At the rear end of a motor shaft, a sensor reads a magnet that turns with the shaft. A second magnet sits on a gear driven from the same place. This part carries the first magnet and drives that gear. The shaft's last shoulder is the datum.

- Shaft end: 4.02 mm, with a flat 1.6 mm from the axis, 2.4 mm long.
- Driven gear: acetal, 36 teeth, module 0.4, 20°, axis 14.2 mm away, at 1.8 to 4.0 mm from the datum. Backlash 0.1 mm, half from each gear.
- The two angles may repeat only after 36 turns of the shaft.
- Magnet: 6 mm across, 2 mm thick, magnetised crosswise. Its outer face belongs at 4.5 mm, and its field must not be diverted.
- A bare circuit board lies just beyond: no grease, no conducting dust.
- Torque is negligible; 1,440 rpm. 2,000 a year.

The centre distance gives 2 × 14.2 / 0.4 = 71 teeth for the pair. With 36 on the other gear this one has 35, and the two come round together only after 36 shaft turns.

A steel pinion would draw off the magnet's field, so it is made of 7075-T6. The teeth are anodised: they run dry against acetal, and the oxide sheds nothing that conducts. They are cut 0.05 mm thin, half of the backlash.

A 7 mm hub, 1.8 mm long, stands on the shaft's shoulder and brings the 2.2 mm wide teeth level with the other gear. The flatted 4 mm bore presses on the shaft and fixes the magnet's angle to it.

The magnet is bonded in a 6.04 mm pocket, 1.5 mm deep, and stands 0.5 mm out toward the sensor. The pocket's floor is 0.1 mm beyond the shaft's end, so the shaft can't push the magnet out of place. The pinion is turned, hobbed, and its bore broached.

The part in build123d (millimetres):

```python
"""Encoder pinion."""

import math
from build123d import *

LEAD = 0.3
BREAK = 0.15
GLUE = 0.04
MODULE, PRESSURE_ANGLE = 0.4, 20
THINNING = 0.01
SHAFT_STUB_AT = 43.9
STUB_D = 4
STUB_FLAT = 1.6
PINION_TEETH = 35
VERNIER_THINNING = 0.05
ENCODER_GEAR_AT, ENCODER_GEAR_W, PINION_HUB_D = 45.7, 2.2, 7
SENSOR_MAGNET_D = 6
SENSOR_POCKET = 1.5


def polar(radius, angle):
    return radius * math.cos(math.radians(angle)), radius * math.sin(math.radians(angle))


def chamfered(corners):
    """A closed outline of (diameter, z) or (diameter, z, chamfer) corners as (radius, z) points."""
    points = [Vector(c[0] / 2, c[1]) for c in corners]
    out = []
    for k, (point, corner) in enumerate(zip(points, corners)):
        sides = (points[k - 1], points[(k + 1) % len(points)])
        out += [point + (side - point).normalized() * corner[2] for side in sides] if len(corner) > 2 else [point]
    return [(p.X, p.Y) for p in out]


def half_section(corners, front=0):
    """The sketch of a turned piece; front is the depth at which its origin lies."""
    with BuildSketch(Plane.XZ) as section:
        Polygon(*[(r, z - front) for r, z in chamfered(corners)], align=None)
    return section.sketch


def tip_d(teeth):
    return MODULE * (teeth + 2)


def flank(teeth, thinning=THINNING, internal=False):
    """Three (radius, half angle) points on an involute flank, from root to tip; internal: the gaps of a ring gear."""
    pitch = MODULE * teeth / 2
    base = pitch * math.cos(math.radians(PRESSURE_ANGLE))
    low, high = (pitch - MODULE, pitch + 1.25 * MODULE) if internal else (pitch - 1.25 * MODULE, pitch + MODULE)
    involute = lambda r: math.tan(math.acos(base / r)) - math.acos(base / r)
    half = (math.pi * MODULE / 2 + (thinning if internal else -thinning)) / (2 * pitch) + involute(pitch)
    return low, [(r, math.degrees(half - involute(r))) for r in (max(low, base), pitch, high)]


def gear_outline(teeth, thinning=THINNING, internal=False):
    """A spur gear's section, with a tooth on +x."""
    root, points = flank(teeth, thinning, internal)
    (foot, foot_half), _, (tip, tip_half) = points
    step, edges = 360 / teeth, []
    for a in (k * step for k in range(teeth)):
        edges += [Edge.make_three_point_arc(*[polar(r, a + side * half) for r, half in points]) for side in (-1, 1)]
        edges.append(Edge.make_three_point_arc(polar(tip, a - tip_half), polar(tip, a), polar(tip, a + tip_half)))
        edges.append(Edge.make_three_point_arc(polar(root, a + foot_half), polar(root, a + step / 2), polar(root, a + step - foot_half)))
        if foot > root:
            edges += [Edge.make_line(polar(root, a + side * foot_half), polar(foot, a + side * foot_half)) for side in (-1, 1)]
    return Face(Wire(edges))


def tooth_gaps(teeth, z, thinning=THINNING):
    """What the hob takes out of a blank."""
    return Pos(0, 0, z) * (Face(Wire.make_circle(tip_d(teeth) / 2 + MODULE)) - gear_outline(teeth, thinning))


def d_section(d, flat):
    """A round section with a flat on +x."""
    with BuildSketch() as section:
        Circle(d / 2)
        with Locations((flat, 0)):
            Rectangle(d, d, align=(Align.MIN, Align.CENTER), mode=Mode.SUBTRACT)
    return section.sketch


tip, back, pocket = tip_d(PINION_TEETH), ENCODER_GEAR_AT + ENCODER_GEAR_W, SENSOR_MAGNET_D + GLUE
with BuildPart() as pinion:
    revolve(half_section([(0, SHAFT_STUB_AT), (PINION_HUB_D, SHAFT_STUB_AT, LEAD), (PINION_HUB_D, ENCODER_GEAR_AT), (tip, ENCODER_GEAR_AT), (tip, back), (pocket, back, BREAK),
                          (pocket, back - SENSOR_POCKET), (0, back - SENSOR_POCKET)], SHAFT_STUB_AT), axis=Axis.Z)
    extrude(tooth_gaps(PINION_TEETH, ENCODER_GEAR_AT - SHAFT_STUB_AT, VERNIER_THINNING), ENCODER_GEAR_W, dir=(0, 0, 1), mode=Mode.SUBTRACT)
    extrude(d_section(STUB_D, STUB_FLAT), back - SHAFT_STUB_AT, dir=(0, 0, 1), mode=Mode.SUBTRACT)

result = pinion.part
```
